Six hydraulic cylinders stand in a circle round a waste grab's motor, and this part shares the oil of one valve port among them, so that each moves until it meets resistance; 80 are needed a year. One pipe arrives horizontally through a G3/4 union with 56 l/min, six hoses with G1/2 ends leave horizontally every 60°, and the pipe comes in midway between two of them. It is clamped flat against a 20 mm carrier plate above the motor, inside four 30 mm posts at 215 mm radius, and sees peaks of 220 bar.

A hexagon gives each hose a flat face square to its own direction. I take S355 plate 50 mm thick, plasma cut it, and mill the port faces to 160 mm across flats. The pipe arrives at a corner, so that corner is milled off to a seventh flat, 43 mm wide.

Every passage is drilled straight in from its own port and they meet in the middle, so there are no cross drillings to plug. The inlet bore is 14.5 mm and runs 10 mm past the centre; the outlets are 10 mm. A sixth of the flow, 156 cm³/s, runs through each outlet at 2 m/s.

Three 11 mm holes on a 55 mm radius take through bolts. They lie midway between outlets, with about 14 mm of steel to the nearest passage at 220 bar. Zinc plating protects the outside.

The part in build123d (millimetres):

```python
"""Distributor. Shares the oil of one valve port among the six cylinders; every way is drilled straight in from its own port."""

from math import cos, radians, sin
from build123d import *

TINES = 6
SECTOR = 360 / TINES
CLEAR = {6: 6.6, 8: 9, 10: 11, 12: 13.5, 16: 17.5, 20: 22}
G12 = (20.955, 1.814)
G34 = (26.441, 1.814)
PORT_BORE = 10
GALLERY_D = 14.5
PORT_DEPTH = 18
PORT_DRILL = 24
DIVIDER_AF, DIVIDER_T, DIVIDER_BOLT_R, DIVIDER_SUMP = 160, 50, 55, 10


def polar(r, angle, about=(0, 0)):
    return about[0] + r * cos(radians(angle)), about[1] + r * sin(radians(angle))


DIVIDER_HOLES = [polar(DIVIDER_BOLT_R, 90 + 120 * k) for k in range(3)]
CUT = Mode.SUBTRACT
UP = (Align.CENTER, Align.CENTER, Align.MIN)


def disc(d, z0, z1, mode=Mode.ADD):
    """A round step between two heights."""
    with Locations((0, 0, min(z0, z1))):
        Cylinder(d / 2, abs(z1 - z0), align=UP, mode=mode)


def taper(d0, d1, z0, z1, mode=Mode.ADD):
    with Locations((0, 0, z0)):
        Cone(d0 / 2, d1 / 2, z1 - z0, align=UP, mode=mode)


def holes(d, places, z0, z1):
    with Locations(*places):
        disc(d, z0, z1, CUT)


def drilled(d, depth):
    """A blind hole below z = 0, with the drill's point."""
    disc(d, -depth, 0, CUT)
    taper(0, d, -depth - 0.3 * d, -depth, CUT)


DIVIDER_OUTLETS = [Rot(0, 0, SECTOR * k) * Pos(DIVIDER_AF / 2, 0) * Rot(0, 90, 0) for k in range(TINES)]
DIVIDER_INLET = Pos(0, -DIVIDER_AF / 2) * Rot(90, 0, 0)

with BuildPart() as part:
    with BuildSketch():
        RegularPolygon(DIVIDER_AF / 2, TINES, major_radius=False, rotation=SECTOR / 2)
        with Locations((0, -DIVIDER_AF)):
            Rectangle(DIVIDER_AF, DIVIDER_AF, mode=CUT)
    extrude(amount=DIVIDER_T / 2, both=True)
    holes(CLEAR[10], DIVIDER_HOLES, -DIVIDER_T / 2, DIVIDER_T / 2)
    for mouths, size, bore, depth in (([DIVIDER_INLET], G34, GALLERY_D, DIVIDER_AF / 2 + DIVIDER_SUMP), (DIVIDER_OUTLETS, G12, PORT_BORE, DIVIDER_AF / 2 - PORT_BORE / 2)):
        with Locations(*mouths):
            disc(size[0], -PORT_DEPTH, 0, CUT)
            drilled(size[0] - 2, PORT_DRILL)
            drilled(bore, depth)

result = part.part
```
